- Two of these form the fork from which a lift cylinder hangs; a mower has two such cylinders. 600 a year.
- Datum: the cylinder pin's centre, x forward, z up. The pin is 19 mm.
- Support: a box beam across the machine, 80 mm long in x and 60 mm high. Its front face is at x −233.5, its top at z −88 and its underside at z −148. The joint is permanent.
- The cylinder's eye is 30 mm wide, with one lug on each side.
- The barrel is wider than the fork: 44 mm across at 62 mm below the pin, and 50 mm from 66 mm on. A port block starts 120 mm below the pin and reaches about 72 mm to the rear. The cylinder swings up to 5 degrees forward of plumb.
- Load: 14 kN downward for each cylinder, shared by its two lugs, many times a day.
- Outdoor use.

The pin hangs 233 mm ahead of the beam, so bending decides. Each lug carries 7 kN, which makes 1.63 kN m at the beam's front face.

I cut the lug from 9.5 mm S355 by laser. At that face it is 76 mm high: 1.63 × 10⁶ / (9.5 × 76² / 6) = 178 MPa, half the yield strength.

Its foot is a saddle. It runs down the beam's front and back over the top in an 18 mm strap, so welds on two faces share the moment instead of one seam being peeled open.

The lower edge climbs towards the pin and stays above the barrel's shoulder and port block. The nose keeps at least 28 mm from the pin's centre to any edge, round a 19.3 mm hole.

The part in build123d (millimetres):

```python
"""Cylinder lug, drawn flat: x is forward, y is up (the brief's z), and the pin's centre is at (803, 776)."""

from build123d import *

T10 = 9.53
CROSS = (80, 60, 4)
BEAM = (80, 60, 4)
CROSS_X = (-250, 440)
BULKHEAD_X = CROSS_X[1] + CROSS[0] / 2 + T10
BEAM_X, BEAM_Z = BULKHEAD_X + BEAM[0] / 2, 658
TOP_BORE = 19.3
CYLINDER_AT = (803, 776)


def outline(points):
    """A polygon; a third number rounds that corner."""
    with BuildSketch() as sketch:
        area = sum(a[0] * b[1] - b[0] * a[1] for a, b in zip(points, points[1:] + points[:1]))
        Polygon(*[p[:2] for p in (points if area > 0 else points[::-1])], align=None)
        for x, y, *r in points:
            if r and r[0]:
                fillet(sketch.vertices().sort_by_distance((x, y, 0))[0], r[0])
    return sketch.sketch


def plate(face, t, holes=(), windows=()):
    """A flat piece; holes are (x, y, diameter)."""
    with BuildPart() as piece:
        with BuildSketch():
            add(face)
            for x, y, d in holes:
                with Locations((x, y)):
                    Circle(d / 2, mode=Mode.SUBTRACT)
            for window in windows:
                add(window, mode=Mode.SUBTRACT)
        extrude(amount=t, dir=(0, 0, 1))
    return piece.part


def saddled(horn, strap):
    """A lug that lies over the tower beam and down its front, and is welded to both faces."""
    rear, front, top = BEAM_X - BEAM[0] / 2 + 8, BEAM_X + BEAM[0] / 2, BEAM_Z + BEAM[1] / 2
    return outline([(front, LUG_FOOT), *horn, (front + 28, top + strap, 10), (rear, top + strap, 5), (rear, top), (front, top, 6)])


LUG_FOOT = BEAM_Z - BEAM[1] / 2 + 2

horn = [(640, LUG_FOOT, 20), (789, 725, 20), (842, 770, 24), (812, 812, 30), (706, 808, 60), (655, 778, 40)]

result = plate(saddled(horn, 18), T10, [(*CYLINDER_AT, TOP_BORE)])
```
